Please design the hand lever that turns a freezer's door latch through 60°.

Use the cam's axis as datum, x to the rear and y up, with the lever down and the door shut. The lever lies in a slot in the cam: 15.6 mm wide, 20 mm deep, centred on x = 36, straight up to y = 23, where its round end begins, and open below y = −42. Two M6 screws come through the cam from outside at y = 10 and −25.

The slot's inner side is only 10 mm out from the door's side face. The door's front face is at x = −61. A control housing on that front reaches x = −105 and ends below at y = −66. The lever must clear it as it swings forward and up.

A gloved hand pushes with up to 100 N about 243 mm from the axis. It gets wiped with ethanol. We need 1,500 a year, and bare fingers will touch it daily.

A straight bar would hang 10 mm off the door's side, too close for gloved fingers. So the lever is cranked: it leaves the cam downwards, turns forward below the housing, and turns down again. The grip is centred on x = −85, which puts it in front of the door, with 16 mm behind it and open space beside.

One bar does this, 15 × 20 mm with rounded edges, bent twice to a 28 mm centre-line radius. It is 6063 aluminium, bent soft, then aged to T6 and anodised against ethanol and sweat. The 20 mm side fills the slot's depth, and 15 mm leaves 0.3 mm on each side in the slot. Two M6 threads take the screws. Only the long edges are drawn rounded: the grip's lower end is cut square, which leaves sharp edges for bare fingers. These must be rounded to 2 mm as well before the bar is anodised.

With the lever raised 60°, the crank passes the housing's front lower corner with about 5 mm to spare. The tightest place is nearer the cam: there the bar's straight part comes within 1.8 mm of the housing's rear lower corner, at x = −61 and y = −66.

The grip runs down to y = −278, so a hand centres at 243 mm. There, 100 N bends the bar where it leaves the cam with 21,700/750 ≈ 29 MPa.

The part in CadQuery (millimetres):

```python
"""Lever."""

import cadquery as cq

LEVER_T, LEVER_W, LEVER_R, LEVER_SCREWS = 15, 20, 28, (-25, 10)
LEVER = [(36, 22), (36, -133), (-85, -145), (-85, -278)]

path = cq.Wire.makePolygon([cq.Vector(x, y, 0) for x, y in LEVER]).fillet(LEVER_R)
section = cq.Sketch().rect(LEVER_T, LEVER_W).vertices().fillet(2).reset()

lever = (
    cq.Workplane("XZ", origin=(*LEVER[0], 0))
    .placeSketch(section)
    .sweep(path)
)

screws = (
    cq.Workplane("XY")
    .pushPoints([(LEVER[0][0], y) for y in LEVER_SCREWS])
    .circle(6 / 2)
    .extrude(LEVER_W, both=True)
)

result = lever.cut(screws)
```
